The front wheels of a four-seat cart turn on fixed stub axles. Datum: the outer face of the knuckle plate; distances run outward.

- The plate is 15 thick with a 32.2 hole; the part is welded into it.
- A shaft seal for a 32 shaft runs from 4.5 to 11.5.
- Taper roller bearing 30205 (25 bore, inner ring 15 wide) has its back at 12. A 30204 (20 bore, inner ring 14 wide) has its outer face at 66, with a 0.5 shim behind it.
- Then come a 3 mm washer, an M16 castle nut 19 high with slots 6 deep, and a 4 mm split pin.
- The grease cap leaves room up to 91.
- Tyre radius 254, its middle plane at 32. Worst bend: 3.7 kN up and 1.5 kN inward at the road.
- 80 a year.

The bearings set the steps: 32 for the seal and the weld, 25 for the inner bearing, 20 for the outer, then M16.

The weak point is the 25 mm seat at its shoulder, 12 mm from the plate. There the side force gives 1,500 N x 254 mm = 381 N m, and the wheel load takes back 3,700 x 20 = 74. The remaining 307 N m makes 200 MPa. S355 bears that and welds easily, which a harder steel wouldn't. But a sharp corner at the foot of this seat would raise the stress there threefold or more, and bend after bend could start a crack. So the corner has a radius of 0.8 mm, which the bearing's own 1 mm corner clears. It holds the peak to about twice the 200 MPa, in the skin alone and in the worst bend alone.

The 32 mm end passes through the plate and stands out 6 mm behind it for the weld. The 20 mm seat stops 1 mm short of the bearing's face, so the nut clamps the ring and shim, never the shoulder. A 13 mm relief lets the thread run out. The cross hole for the split pin is 5.5 mm from the end, level with the nut's slots. The part is turned from bar, 111 mm long.

CAD program (FreeCAD, mm):

```python
"""Spindle. Z runs outward from the wheel's mounting face, so the brief's datum lies at -62; KNUCKLE_FACE is the plate's inner face."""

import FreeCAD as App
import Part
from FreeCAD import Vector

BACK = Vector(0, 1, 0)

KNUCKLE_FACE = -77


def turned(profile):
    """Revolves a profile of (radius, z) about Z."""
    points = [Vector(r, 0, z) for r, z in profile]
    face = Part.Face(Part.makePolygon(points + points[:1]))
    return face.revolve(Vector(0, 0, 0), Vector(0, 0, 1), 360)


def stepped(*steps, c=0.5):
    """The profile of a shaft from its start and its (diameter, end) steps, chamfered at each outer corner."""
    z, profile, last = steps[0], [(0, steps[0])], 0
    for (d, end), (after, _) in zip(steps[1:], [*steps[2:], (0, 0)]):
        profile += [(d / 2 - c, z), (d / 2, z + c)] if d > last + 2 * c else [(d / 2, z)]
        profile += [(d / 2, end - c), (d / 2 - c, end)] if d > after + 2 * c else [(d / 2, end)]
        z, last = end, d
    return profile + [(0, z)]


def threaded_end(d, relief, thread, end):
    """The last three steps of a shaft: a seat, a relief and a thread."""
    return (d, end - relief[2]), (relief[0], end - relief[1]), (thread, end)


B30204 = (20, 47, 15.25, 14, 12)
CONE_BACKS = (4, -50)
SHIM_T = 0.5
STUB_END = 28
COTTER_D = 4
COTTER = Vector(0, 0, 22.5)
SPINDLE_SHOULDER, HUB_RELIEF = CONE_BACKS[0] - B30204[3] - SHIM_T, (13, 22, 25)  # a relief: its diameter, and from where to where below the shaft's end
SEAT_FOOT_R = 0.8  # at the foot of the inner bearing's seat, under the ring's own 1 mm corner
SPINDLE_PROFILE = stepped(KNUCKLE_FACE - 6, (32, CONE_BACKS[1]), (25, SPINDLE_SHOULDER), *threaded_end(20, HUB_RELIEF, 16, STUB_END))


def make_spindle():
    spindle = turned(SPINDLE_PROFILE)
    seat_foot = [e for e in spindle.Edges
                 if isinstance(e.Curve, Part.Circle)
                 and abs(e.Curve.Radius - 25 / 2) < 1e-4
                 and abs(e.Curve.Center.z - CONE_BACKS[1]) < 1e-4]
    spindle = spindle.makeFillet(SEAT_FOOT_R, seat_foot)
    return spindle.cut(Part.makeCylinder(COTTER_D / 2, 18, COTTER - BACK * 9, BACK))


result = make_spindle()
Part.show(result)
```
